A welded machine stand has four legs of 100 x 100 x 4 mm square tube. Each needs a foot that ties it to a concrete floor.

- Datum: the leg's centre, on the floor.
- The foot closes the leg's lower end and is welded to it.
- It takes one M12 floor anchor whose stud rises 30 mm above the floor, with a 24 mm washer and a nut 10.8 mm high.
- A frame tube 50 mm wide runs above the leg's outer half, from x = −50 to 0. The anchor must be reached with a socket from above, clear of that tube and of the leg.
- A second such tube crosses the leg's top from y = −50 to 0. The quarter that neither tube covers is open, 46 x 46 mm inside the leg's walls.
- Nothing may stick out past the leg on its two outer sides, x = −50 and y = −50.
- An emergency stop pulls up on the anchor with 1.7 kN.
- Left and right legs are mirror images.
- Wet, dusty hall; 200 feet a year.

The anchor has to sit beside the leg, so the foot is a flat plate with a tab on one inner side. I make it 100 x 150 mm, with the hole at (30, 75). The washer then clears the frame tube above by 18 mm and the leg's wall by 13 mm.

The pull bends the tab at the leg's edge, 25 mm from the hole: 1.7 kN x 25 mm = 42 N m. Across 100 mm of 8 mm plate that is 40 MPa, which S235 bears easily. Plate, washer and nut take 21.3 mm of the 30 mm stud.

The plate is laser-cut with 5 mm corners and one 14 mm hole, which lets a stud sit up to 1 mm off centre. As it has no bend and no countersink, it can be turned over, so one shape serves left and right legs. It is coated with the stand after welding.

With the foot closing its lower end, a leg without a cover catches the water and dust that fall through the open quarter of its top, and rusts from inside. A drain hole in the foot would lie flat on the floor and clog, so the plate has none and the top must be closed instead. The frame has no cover there yet, so I ask its designer for one of 3 mm sheet on each leg, 49 x 49 mm, before the stand is made. Pushed up against both frame tubes, it laps 3 mm onto the leg's 4 mm walls, and it is welded all round, to the leg and to the tubes. Its corner over the leg's own is rounded to 5 mm, so that it doesn't stick out there. On the front legs it is welded before the frame's front bar goes on, which crosses 40 mm above them and would block the torch.

The model, in FreeCAD:

```python
"""Foot plate."""

import FreeCAD as App
import Part
from FreeCAD import Vector

FOOT_SIZE = 100
FOOT_SHEET = 8
ANCHOR_AT = (30, 75)
ANCHOR_HOLE = 14
CORNER = 5

plate = Part.makeBox(FOOT_SIZE, 1.5 * FOOT_SIZE, FOOT_SHEET, Vector(-FOOT_SIZE / 2, -FOOT_SIZE / 2, 0))
upright = [e for e in plate.Edges if e.BoundBox.ZLength > FOOT_SHEET / 2]
plate = plate.makeFillet(CORNER, upright)

hole = Part.makeCylinder(ANCHOR_HOLE / 2, FOOT_SHEET + 2, Vector(*ANCHOR_AT, -1))

result = plate.cut(hole)
Part.show(result)
```
